- Carries a rover wheel's rim on the motor's coupler.
- Datum: the wheel's middle plane on the axle, outboard positive.
- Coupler: a 26 mm face at -10 mm, with a pilot 10 mm across and 2 high, and four tapped M3 holes on an 18 mm circle, 12 deep.
- Rim: 109.6 mm bore, 70 mm wide, with an inward shoulder whose outboard face lies at -10 mm. The rim is glued on.
- Torque 1.8 N m at stall; wheel load up to 106 N.
- Nothing may stand out beyond the rim's edge at +35 mm.
- The wheel comes off from outside, with a hand key.
- Wet grass, stones, leaf litter.
- Six a year, with no tooling.

Rim shoulder and coupler face lie in one plane, at -10 mm. So ring and hub both start there, and the part prints in PLA on that flat side, with supports under the spokes.

The outer ring is 109.2 mm across, which leaves 0.2 mm all round for glue, and 26 mm long, so that it holds the rim square. The hub is 38 mm across and 14 thick. Its four screw heads sink 6 mm from the outboard face, where a key reaches them; M3 x 16 screws then enter the coupler by 8 mm. The pilot's bore ends in a cone, which prints without support.

Eight curved spokes, 4.5 mm thick, join the two. At stall each takes 1,800/54.6/8 = 4.1 N at the ring. Over 33 mm to the hub, where the spoke is about 11 mm deep, that bends it at about 4 MPa. Toward the rim the spokes deepen and reach past the ring, to +24 mm.

CAD program (FreeCAD, mm):

```python
"""Wheel centre."""

from math import cos, radians, sin

import FreeCAD as App
import Part
from FreeCAD import Vector

Z = Vector(0, 0, 1)
LEAD_IN = 0.5
FIT = 0.2  # play of the pilot's bore, on the diameter; at the ring, the glue gap all round
CLEAR = {2.2: 2.7, 2.9: 3.4, 3: 3.4, 4: 4.5, 5: 5.5, 8: 8.2}  # holes that screws pass
COUPLER_PILOT = 10
COUPLER_PILOT_LENGTH = 2
COUPLER_PCD = 18
RIM_BORE = 109.6
RING_BACK, RING_FRONT, RING_WALL, WHEEL_HUB, WHEEL_HUB_FACE, WHEEL_SCREW_SEAT = -10, 16, 2.6, 38, 4, -2
SPOKES, SPOKE = 8, 4.5


def polar(r, angle):
    return (r * cos(radians(angle)), r * sin(radians(angle)))


def square_pattern(pcd):
    return [polar(pcd / 2, 45 + 90 * k) for k in range(4)]


def rod(start, way, d, length):
    return Part.makeCylinder(d / 2, length, start, way)


def cone(start, way, d0, d1, length):
    return Part.makeCone(d0 / 2, d1 / 2, length, start, way)


def seat(start, way, d, depth):
    """A bore with a lead-in."""
    return rod(start, way, d, depth).fuse(cone(start, way, d + 2 * LEAD_IN, d, LEAD_IN))


def turned(profile):
    """A body of revolution about z from its (radius, z) outline."""
    points = [Vector(r, 0, z) for r, z in profile]
    face = Part.Face(Part.makePolygon(points + points[:1]))
    return face.revolve(Vector(0, 0, 0), Z, 360)


def line(a, b):
    return Part.LineSegment(Vector(a[0], 0, a[1]), Vector(b[0], 0, b[1])).toShape()


def arc(a, b, c):
    return Part.Arc(Vector(a[0], 0, a[1]), Vector(b[0], 0, b[1]), Vector(c[0], 0, c[1])).toShape()


outer, hub = RIM_BORE / 2 - FIT, WHEEL_HUB / 2
tip = outer - 0.6
profile = Part.Wire([
    line((hub - 1, WHEEL_HUB_FACE), (hub - 1, RING_BACK + 3)),
    arc((hub - 1, RING_BACK + 3), (35, -1), (tip, RING_BACK + 3)),
    line((tip, RING_BACK + 3), (tip, RING_FRONT + 8)),
    arc((tip, RING_FRONT + 8), (45, RING_FRONT + 5), (37, 13)),
    arc((37, 13), (28, 6.8), (hub - 1, WHEEL_HUB_FACE)),
])
profile.translate(Vector(0, -SPOKE / 2, 0))
spoke = Part.Face(profile).extrude(Vector(0, SPOKE, 0))

ring = turned([(outer - RING_WALL, RING_BACK), (outer - LEAD_IN, RING_BACK), (outer, RING_BACK + LEAD_IN), (outer, RING_FRONT), (outer - RING_WALL, RING_FRONT)])
piece = rod(Vector(0, 0, RING_BACK), Z, WHEEL_HUB, WHEEL_HUB_FACE - RING_BACK)
spokes = [spoke.rotated(Vector(0, 0, 0), Z, k * 360 / SPOKES) for k in range(SPOKES)]
piece = piece.multiFuse([ring] + spokes).removeSplitter()

piece = piece.cut(seat(Vector(0, 0, RING_BACK), Z, COUPLER_PILOT + FIT, 3 * COUPLER_PILOT_LENGTH))
piece = piece.cut(cone(Vector(0, 0, RING_BACK + 3 * COUPLER_PILOT_LENGTH), Z, COUPLER_PILOT + FIT, 1, COUPLER_PILOT / 2))
for x, y in square_pattern(COUPLER_PCD):
    piece = piece.cut(rod(Vector(x, y, RING_BACK - 1), Z, CLEAR[3], WHEEL_HUB_FACE - RING_BACK + 2))
    piece = piece.cut(rod(Vector(x, y, WHEEL_SCREW_SEAT), Z, 2 * 3.1, WHEEL_HUB_FACE - WHEEL_SCREW_SEAT + 1))

result = piece.removeSplitter()
Part.show(result)
```
